Where a UV lamp column rises from the dome of a robot, a trim ring has to bridge the step between the two and hide the screws round the column.

Datum: column axis and the dome's flat top.
- The dome's side would meet its flat top at a radius of 164 mm; a 5 mm rounding takes the flat back to about 162 mm. The side falls away in an arc of 256 mm radius. The ring should continue that shape.
- A flat metal disc of 130 mm radius lies 22 mm above the dome and clamps the ring down.
- The disc stands on four spacers whose corners reach a radius of 124.2 mm.
- Six screw heads, 2.2 mm high, lie underneath at a radius of 140 mm.
- It goes on from above, over the column.
- Germicidal lamps shine on it at close range; it is wiped daily.
- 300 a year.

The ring carries nothing but the clamping of the disc, so a thin shell is enough. At 322 mm across and 300 a year, vacuum forming in ABS over a simple male tool is the cheap way; the router then opens the top and faces the lower rim, so that it sits level on the dome.

The side runs from radius 161 at the dome to 134 at the top, 22.3 mm up, on an arc of the same 256 mm radius as the dome's. A 5 mm radius leads into a flat top, which is cut open at radius 125. That leaves a lip reaching 5 mm under the disc, and the spacers, 0.8 mm inside the opening, centre the ring without any screw of its own.

Two sizes differ from the obvious ones. A foot at radius 164 would overhang the dome's flat by about 2 mm, and over the rounding a groove would open to 0.5 mm, where dirt escapes the daily wipe: at radius 161 the foot stays on the flat even with the 0.8 mm of play. And a ring exactly as high as the 22 mm under the disc would not be squeezed, and one that came out a little low would lie loose: this one is 22.3 mm high once its rim is faced, so the disc presses it down by 0.3 mm.

The wall is 2.3 mm. Unprotected ABS would turn brittle under the lamps, so the ring is painted; how long the paint lasts there has to be tested.

CAD program (build123d, mm):

```python
"""Collar."""

import math
from build123d import *

ADD, CUT = Mode.ADD, Mode.SUBTRACT
COLLAR_FOOT_R = 161  # stays on the dome's flat, which ends at 161.8
DOME_ARC = 256
COLLAR_H, COLLAR_TOP_R, COLLAR_WALL, COLLAR_EDGE, COLLAR_BORE = 22.3, 134, 2.3, 5, 125  # the disc squeezes the height to 22


def rod(d, z0, z1, mode=ADD):
    with Locations((0, 0, z0)):
        Cylinder(d / 2, z1 - z0, align=(Align.CENTER, Align.CENTER, Align.MIN), mode=mode)


def cap_body(foot_r, top_r, height, edge, wall, below=0):
    """A cap whose side is an arc of the dome's radius and whose top is flat."""
    chord = Vector(top_r - foot_r, height)
    centre = Vector(foot_r, 0) + chord / 2 + Vector(-chord.Y, chord.X).normalized() * math.sqrt(DOME_ARC**2 - chord.length**2 / 4)
    with BuildPart() as part:
        with BuildSketch(Plane.XZ) as sketch:
            with Locations(centre):
                Circle(DOME_ARC - wall)
            with Locations((0, -below)):
                Rectangle(foot_r + 50, height - wall + below, align=Align.MIN, mode=Mode.INTERSECT)
            fillet(sketch.vertices().group_by(Axis.Y)[-1].sort_by(Axis.X)[-1], edge - wall)
        revolve(axis=Axis.Z)
    return part.part


COLLAR = (COLLAR_FOOT_R, COLLAR_TOP_R, COLLAR_H, COLLAR_EDGE)

with BuildPart() as part:
    add(cap_body(*COLLAR, 0))
    add(cap_body(*COLLAR, COLLAR_WALL), mode=CUT)
    rod(2 * COLLAR_BORE, 0, COLLAR_H, CUT)

result = part.part
```
